Laboratory staff must be able to move a motorized axis with the power off. They turn this part, fixed on the motor's rear shaft, with two fingers.

- Shaft: 5 mm across, standing 11 mm out of the motor's rear face. Two flats, 90° apart and each 2 mm from the axis, run from 2 mm out to the end.
- Motor: 28 mm square. The part must not touch its rear face.
- Torque to lift the full load: 9 N·mm. More than about 0.1 N·m at an end stop would overload the screw.
- It spins with the motor, at up to 600 rpm.
- Room: 20 mm behind the motor and no wider than the motor.
- 450 a year; it is seen and handled daily.

Little torque is wanted, so a small grip is right. On a 19 mm rim, 9 N·mm takes about 1 N at the fingers. The 0.1 N·m limit takes only about 10 N, so a larger rim would make overloading easier still.

The rim is 6 mm thick, knurled, and sits at the outer end of a 13.5 mm long body. Mounted 1 mm off the motor, that keeps fingers 8.5 mm clear of its face.

The hub is 12 mm across. From its surface to a shaft flat is 4 mm, so an M3 × 4 set screw ends flush and nothing sticks out while it spins. Two such screws at 90°, 3.5 mm from the inner end, meet the two flats.

It is turned from aluminium bar, reamed to 5 mm right through, cross-tapped and black anodised.

The part in FreeCAD (millimetres):

```python
"""Knob, along z from its inner end, which sits 1 mm off the motor's rear face; z points away from the motor."""

import FreeCAD as App
import Part
from FreeCAD import Vector

EDGE = 0.3
SHAFT_D = 5
KNOB_D, KNOB_T, KNOB_HUB_D, KNOB_L, KNOB_SCREW_Z = 19, 6, 12, 13.5, 3.5
KNOB_EDGE = 0.6

grip = Part.makeCylinder(KNOB_D / 2, KNOB_T, Vector(0, 0, KNOB_L - KNOB_T))  # knurled
grip = grip.makeChamfer(KNOB_EDGE, [e for e in grip.Edges if isinstance(e.Curve, Part.Circle)])

hub = Part.makeCylinder(KNOB_HUB_D / 2, KNOB_L)
hub = hub.makeChamfer(EDGE, [e for e in hub.Edges if e.BoundBox.ZMax < EDGE])

knob = grip.fuse(hub).removeSplitter()

# shaft bore, with a lead-in
knob = knob.cut(Part.makeCylinder(SHAFT_D / 2, KNOB_L))
knob = knob.cut(Part.makeCone(SHAFT_D / 2 + EDGE, SHAFT_D / 2, EDGE))

# screw holes, from the axis out through the hub
for way in (Vector(0, 1, 0), Vector(-1, 0, 0)):
    knob = knob.cut(Part.makeCylinder(3 / 2, KNOB_D / 2, Vector(0, 0, KNOB_SCREW_Z), way))

result = knob.removeSplitter()
Part.show(result)
```
